- Two of these, one above and one below, hold a helicopter's blade to its pitch grip.
- Distances run outward from the flap axis, along the blade.
- Grip: an aluminium block from 28 to 98 mm, 54 mm wide. M5 through bolts stand at 42 and 80 mm, 22 mm to either side of the middle.
- Blade: two 12 mm shoulder bolts on the middle line, at 221 and 256 mm. The blade folds about the outer one, which carries its pull; the inner one is the stop. Friction linings 34 mm wide lie under the strap there.
- Pull of one blade: 7.3 kN at overspeed, shared by the pair; every flight is a load cycle.
- Drive: up to 62 N m for each blade, which bends the pair edgewise.
- Weather: rain and sun.
- Quantity: 30 a year.

Each strap carries 3.65 kN. The weakest place is a 12 mm bolt hole. With a strap 34 mm wide and 5 mm thick, 22 x 5 mm is left, so 33 MPa from the pull. The drive bends each strap with up to 31 N m; the section modulus there is 921 mm³, so this adds 34 MPa at the strap's edge, 67 MPa in all. That is low for 7075, as it should be for a part that is loaded afresh on every flight and whose loss would throw a blade.

At the grip the strap is 54 mm wide, to reach the bolts at its sides. It narrows between 98 and 138 mm, with 25 mm radii at the corners so that no notch starts a crack. The outer end is a half circle round the last bolt.

The shape is flat, so it is milled from plate, several in a stack, and its edges are smoothed. A laser would leave a melted edge with fine cracks in 7075. The holes are not left as drilled: all six are reamed in a jig, to 5.1 and 12 mm, so that the four grip bolts share the pull and the two straps of a blade match.

Bare 7075 pits in the rain, and a pit can start a crack. So the finished strap is clear anodised and sealed.

The model, in CadQuery:

```python
"""Strap."""

import cadquery as cq

GRIP_X = (28, 98)
GRIP_W = 54
STRAP_T, STRAP_W, STRAP_BOLTS = 5, 34, [(x, y) for x in (42, 80) for y in (-22, 22)]
FOLD_X = 256
ROOT_PITCH = 35
ROOT_BOLT = 12


def make_strap():
    wide, narrow = GRIP_W / 2, STRAP_W / 2
    half = [(GRIP_X[0] + 2, wide), (GRIP_X[1], wide), (GRIP_X[1] + 40, narrow), (FOLD_X, narrow)]
    flat = (
        cq.Workplane("XY")
        .polyline(half + [(x, -y) for x, y in half[::-1]])
        .close()
        .extrude(STRAP_T)
        .edges("|Z and <X")
        .fillet(5)
        .edges("|Z")
        .filter(lambda e: GRIP_X[1] - 1 < e.Center().x < GRIP_X[1] + 41)
        .fillet(25)
    )
    end = cq.Workplane("XY", origin=(FOLD_X, 0, 0)).circle(narrow).extrude(STRAP_T)
    return (
        flat.union(end)
        .faces(">Z")
        .workplane(origin=(0, 0, 0))
        .pushPoints(STRAP_BOLTS)
        .hole(5.1)
        .faces(">Z")
        .workplane(origin=(0, 0, 0))
        .pushPoints([(FOLD_X, 0), (FOLD_X - ROOT_PITCH, 0)])
        .hole(ROOT_BOLT)
    )


result = make_strap()
```
